Needed: the middle body of an 80 mm servo motor, 20,000 a year. It grips the stator, carries away its heat and joins two end pieces. Distances run back from its front face; seen from the front, x is to the right and y up.
- End pieces: spigots 75.97 mm (front) and 74.97 mm (rear), each 4.5 mm long with an O-ring; joint faces 75 mm apart.
- Four M4 tie screws run through at (35.5, 22) and every quarter turn.
- M5 mounting screws with 10 mm washers pass outside it, on a 90 mm circle at 45 degrees.
- Stator: steel ring, 76.1 mm outside, from 21 to 56 mm. A 2 mm dowel at 24 mm, on the +x side, enters its notch.
- Peak torque 7.2 N m, at up to 80 K rise.
- On top, an outlet box centred at 59.5 mm has M2.5 screws 18 mm apart lengthways and 25 mm across. Inside it, a plug 15.3 × 3.8 mm passes through at 67.4 mm, and an M3 earth screw needs thread.

Everything that runs the full length is constant in section: outline, tie passages and bore. That suits an extrusion in 6063-T6, with the 74 mm raw bore then turned to size.

The corners are cut back to 53 mm flats with 5.3 mm radii, which clear the 10 mm washers. Two side faces also carry fine grooves.

The front bore is 76 mm, so the stator sits 0.1 mm tight. Heat takes about 0.07 mm of that. With 0.03 mm left, the wall, 1.7 mm at the relieved corners, still presses at about 1.2 MPa and holds some 57 N m at a friction of 0.15, so the dowel only clocks the stator. Behind it the bore steps to 75 mm and gives a shoulder at 56 mm. A small relief lets the stator's sharp edge reach it.

An 18 × 5 mm slot passes the plug. The earth thread stands 10.7 mm off the middle, where the round bore leaves 4 mm of wall instead of 2.5.

The part in build123d (millimetres):

```python
"""Housing. z = 0 lies on its front face, the rear is toward -z, and y is up.

The Z_ constants count from the motor's mounting face, 14 in front of that face.
"""

from build123d import *

FRAME = 80
HALF = FRAME / 2
FLAT = 53                       # width of each side, between the relieved corners
RELIEF_R, LOBE_R = 5.3, 3       # each relief clears an M5 mounting screw with its 10 mm washer (ISO 7089)
LEAD_IN = 0.5
FLANGE_T = 14
HOUSING_L = 75
Z_HOUSING = -FLANGE_T
Z_STACK, STACK_L = -35, 35
Z_STACK_END = Z_STACK - STACK_L
TIE_AT = (35.5, 22)             # the first of four tie screws, in a pinwheel
TIE_HOLE = 4.5
STATOR_D, REAR_BORE, EXTRUDED_BORE = 76, 75, 74
FLUTES, FLUTE_FROM, FLUTE_PITCH, FLUTE_R = 5, 15, 1.9, 0.55
SLOT_L, SLOT_W, Z_SLOT = 18, 5, -81.4               # way for the phase plug
STATOR_PIN, STATOR_PIN_HOLE, Z_STATOR_PIN = (2, 3), 2, -38      # an m6 dowel clocks the stator; it lies flush with the housing's side
EARTH_AT = 10.7                 # the earth screw, off the middle under the outlet box, where the wall is 4 thick
Z_BOX = -73.5
BOX_SCREWS = (18, 25)


def pinwheel(at):
    """Four places, a quarter turn apart."""
    x, y = at
    return [(x, y), (-y, x), (-x, -y), (y, -x)]


TIES = pinwheel(TIE_AT)


def outline(points, plane=Plane.XY):
    """A closed sketch through the points; a third number rounds that corner."""
    with BuildSketch(plane) as sketch:
        Polygon(*[p[:2] for p in points], align=None)
        for p in points:
            if len(p) == 3:
                fillet(sketch.vertices().sort_by_distance((*p[:2], 0))[0], p[2])
    return sketch.sketch


def section(profile):
    return outline(profile, Plane.XZ)


def frame_outline(z=0, inset=0):
    """The square with relieved corners."""
    with BuildSketch(Plane.XY.offset(z)) as sketch:
        Rectangle(FRAME - 2 * inset, FLAT - 2 * inset)
        Rectangle(FLAT - 2 * inset, FRAME - 2 * inset)
        fillet([v for v in sketch.vertices() if max(abs(v.X), abs(v.Y)) > HALF - inset - 0.1], LOBE_R - inset)
        fillet([v for v in sketch.vertices() if abs(abs(v.X) - abs(v.Y)) < 0.1], RELIEF_R + inset)
    return sketch.sketch


def groove(r_from, r_to, z, width):
    return [(r_from, z + width / 2), (r_to, z + width / 2), (r_to, z - width / 2), (r_from, z - width / 2)]


HOUSING_STEP = Z_STACK_END - Z_HOUSING
HOUSING_BORE = [(STATOR_D / 2 + LEAD_IN, 0), (STATOR_D / 2, -LEAD_IN), (STATOR_D / 2, HOUSING_STEP), (REAR_BORE / 2, HOUSING_STEP),
                (REAR_BORE / 2, LEAD_IN - HOUSING_L), (REAR_BORE / 2 + LEAD_IN, -HOUSING_L)]
HOUSING_RELIEF = groove(EXTRUDED_BORE / 2 - 1, STATOR_D / 2 + 0.15, HOUSING_STEP + 0.5, 1)      # lets the stator's sharp edge down onto its shoulder


def housing_section():
    """The extruded profile: tie screw passages, and two bands of fine grooves on each side."""
    with BuildSketch() as profile:
        add(frame_outline())
        Circle(EXTRUDED_BORE / 2, mode=Mode.SUBTRACT)
        with Locations(*TIES):
            Circle(TIE_HOLE / 2, mode=Mode.SUBTRACT)
        with Locations(*[(side * HALF, way * (FLUTE_FROM + k * FLUTE_PITCH)) for side in (-1, 1) for way in (-1, 1) for k in range(FLUTES)]):
            Circle(FLUTE_R, mode=Mode.SUBTRACT)
    return profile.sketch


BOX_HOLES = [(side * BOX_SCREWS[1] / 2, Z_BOX + way * BOX_SCREWS[0] / 2 - Z_HOUSING) for side in (-1, 1) for way in (-1, 1)]     # x, z

top = Plane((0, HALF, 0), x_dir=(1, 0, 0), z_dir=(0, 1, 0))
with BuildPart() as housing:
    extrude(housing_section(), -HOUSING_L)
    revolve(section([(0, 0), *HOUSING_BORE, (0, -HOUSING_L)]), Axis.Z, mode=Mode.SUBTRACT)
    revolve(section(HOUSING_RELIEF), Axis.Z, mode=Mode.SUBTRACT)
    with BuildSketch(top):
        with Locations((0, Z_HOUSING - Z_SLOT)):
            SlotOverall(SLOT_L, SLOT_W)
        with Locations(*[(x, -z) for x, z in BOX_HOLES]):
            Circle(2.5 / 2)
        with Locations((EARTH_AT, Z_HOUSING - Z_BOX)):
            Circle(3 / 2)
    extrude(amount=-10, mode=Mode.SUBTRACT)
    with BuildSketch(Plane((HALF, 0, Z_STATOR_PIN - Z_HOUSING), z_dir=(1, 0, 0))):
        Circle(STATOR_PIN_HOLE / 2)
    extrude(amount=-STATOR_PIN[1], mode=Mode.SUBTRACT)

result = housing.part
```
